- Takes a machine's cables from its control cabinet into a hollow steel column and shields them on the way.
- The gap between the column's side face and the cabinet's side is 55 mm. Both faces are upright and parallel.
- Datum: the common axis of two holes, 50 mm across in the column and 80 mm across in the cabinet.
- The column's face is flat to 59 mm behind the axis, where its corner radius starts.
- A rubber grommet with a 56 mm flange is pushed into the column's hole from the cabinet's side, after this part is in place.
- The cabinet is fitted later, slides past this part's end, and must come off again.
- Load: only the cables, each up to 12 mm thick. Wood dust all round.
- 60 a year.

Two flat faces 55 mm apart need nothing more than a length of tube. I saw it from S235 hollow section, 100 x 100 x 5 mm, and weld it to the column only, so the cabinet can slide past the open end and be taken off. The tube is 52 mm long. At 55 mm it would fill the whole gap, and the smallest error in sawing, welding or the cabinet's sheet would make the cabinet jam on it. The 3 mm that this leaves is closed against dust with a bead of silicone round the tube's end once the cabinet is in place, and the bead is cut through before the cabinet comes off.

The section follows from the holes. Inside it is 90 mm square, which surrounds the cabinet's 80 mm hole completely and lets the 56 mm grommet through after welding. Outside it reaches 50 mm from the axis, so it stays on the flat of the column's face, which ends at 59 mm, and the weld never runs onto the rounded corner.

Both ends are square cuts. There are no flanges or holes, since nothing is screwed to it. Bent sheet would need a seam to do the same job.

CAD program (build123d, mm):

```python
"""Duct."""

from build123d import *

CUT = Mode.SUBTRACT
TUBE = 100
TUBE_WALL = 5
COLUMN = 200
COLUMN_X = (100, 1355)
CABINET = (625, 250, 500)
CABINET_X = 1822.5
CABINET_GAP = 3  # lets the cabinet slide past; closed with silicone once it is in place
w = TUBE
h = TUBE
wall = TUBE_WALL
length = CABINET_X - CABINET[0] / 2 - COLUMN_X[1] - COLUMN / 2 - CABINET_GAP

with BuildPart() as piece:
    with BuildSketch():
        RectangleRounded(w, h, 2 * wall)
        RectangleRounded(w - 2 * wall, h - 2 * wall, wall, mode=CUT)
    extrude(amount=length)

result = piece.part
```
